- What it does: cushions the corners of a quadcopter's control board in hard landings, and keeps the motor wires off the board's edge.
- Origin: centre of the frame's top face, on which it lies. The frame there is a ring of 16 mm inner and 20 mm outer radius. On each diagonal an arm runs outward and a 3.5 mm bar inward, and a 2 mm bar runs from the centre toward +y; between the bars are open windows.
- Board: 29.6 mm square, turned 45 degrees to x and y, underside 2.7 mm up. Its corners sit on 3.8 mm rubber grommets at (±18.4, 0) and (0, ±18.4), which stand on the frame itself.
- Canopy posts at (±23, 0) reach in to 20.7 mm from the centre.
- Motor wires cross on the four diagonals, 4.3 mm up at 18.4 mm from the centre. The canopy's rim is 5 mm up.
- A battery strap, a USB plug and battery wires need the middle open.
- 10,000 a year, dry use.

It must be soft under the board's corners and stay put without screws, so it is self-adhesive foam, cut in one stroke of a steel-rule die.

At 4 mm thick it lies just below the motor wires. The board's corners sit at 2.7 mm, so they press it by 1.3 mm, about a third, and are always supported.

The outer radius of 19.7 mm stays 0.3 mm inside the frame's edge and 1 mm clear of the posts. The inner radius is 15.2 mm, so the middle of each flat side, 14.8 mm out, stays inside the ring and the foam bears toward the corners.

At each corner the ring widens inward to leave 2.5 mm of foam around the grommet. This widens the ring behind the grommet from 1.3 to 2.5 mm, so that it tears less easily when it is laid, but 2 mm of it hangs over the frame's window, except on the 2 mm bar at +y, and carries little. What cushions the corner is the foam that lies on the frame at both sides of the grommet. A 3.8 mm notch, open to the outside, makes room for the grommet itself. The inner corners are rounded to 1 mm.

The model, in build123d:

```python
"""Foam skirt."""

import math
from build123d import *

BOARD_HOLES = 26  # 26 x 26 mm M2 pattern
BOARD_R = BOARD_HOLES / math.sqrt(2)
GROMMET_D = 3.8
FOAM_R, FOAM_T = 19.7, 4
FOAM_WINDOW_R, FOAM_WEB = 15.2, 2.5


def corners(sketch, test):
    return [v for v in sketch.vertices() if test(abs(v.X), abs(v.Y))]


with BuildPart() as skirt:
    with BuildSketch() as ring:
        Circle(FOAM_R)
        Circle(FOAM_WINDOW_R, mode=Mode.SUBTRACT)
        with PolarLocations(BOARD_R, 4):  # foam that widens the ring behind each grommet
            Circle(GROMMET_D / 2 + FOAM_WEB)
        Circle(FOAM_R, mode=Mode.INTERSECT)
        with PolarLocations(BOARD_R + 2, 4):
            SlotCenterToCenter(4, GROMMET_D, mode=Mode.SUBTRACT)
        fillet(corners(ring, lambda x, y: abs(math.hypot(x, y) - FOAM_WINDOW_R) < 0.01), 1)
    extrude(amount=FOAM_T)

result = skirt.part
```
